Two hubs in a robot's wrist must turn with their shafts without play, and this piece presses each shaft's flat to do it. The shaft is 8 mm across with a flat 1 mm deep, so 5.3 mm wide. The hub is cut open beside the flat: its floor lies 0.3 mm below the flat, on a step 5 mm wide along the shaft and open at the shaft's end. Two M2.5 threads stand 6.3 mm to either side of the shaft's centre, and one hub has a wall 10.6 mm from that centre. Torque reverses and peaks at 6.6 N m. With two in each robot, four are needed a year.

A loose flat would rattle at every reversal, so the joint must stay shut under the peak. Two M2.5 screws at 1.5 kN each press with 3 kN. The flat lifts only at 3 kN × 2.65 mm = 7.9 N m, against 6.6.

The piece is a plain bar, 18 x 4.8 x 5 mm, with two 2.7 mm holes. Its width leaves 0.2 mm on the step, and its length stops short of the hub's wall. The sole is flat and touches only the shaft, as the hub's floor lies 0.3 mm lower, so all the screw force reaches the flat.

Taken as a beam loaded in the middle, it bends with 1.5 kN × 6.3 mm = 9.5 N m. On a 4.8 x 5 mm section that is 470 MPa, too much for common aluminium. It is milled from 42CrMo4 bar, bought quenched and tempered: that yields above 700 MPa, soft bar at only about 420.

The model, in FreeCAD:

```python
"""Shaft clamp."""

import FreeCAD as App
import Part
from FreeCAD import Vector

CLEARANCE = {1.6: 1.8, 2: 2.2, 2.2: 2.5, 2.5: 2.7, 2.9: 3.4, 3: 3.4, 4: 4.5, 5: 5.5, 6: 6.6, 8: 9}  # ISO 273
CLAMP_HALF = 9
CLAMP_WIDTH = 4.8
CLAMP_HEIGHT = 5
CLAMP_SCREW_SIZE = 2.5
CLAMP_SCREWS = [Vector(x, 0, CLAMP_HEIGHT) for x in (-6.3, 6.3)]

clamp = Part.makeBox(2 * CLAMP_HALF, CLAMP_WIDTH, CLAMP_HEIGHT, Vector(-CLAMP_HALF, -CLAMP_WIDTH / 2, 0))
corners = [e for e in clamp.Edges if e.BoundBox.ZLength > CLAMP_HEIGHT / 2]
clamp = clamp.makeFillet(1, corners)

# Clearance holes
for seat in CLAMP_SCREWS:
    clamp = clamp.cut(Part.makeCylinder(CLEARANCE[CLAMP_SCREW_SIZE] / 2, CLAMP_HEIGHT, seat, Vector(0, 0, -1)))

result = clamp
Part.show(result)
```
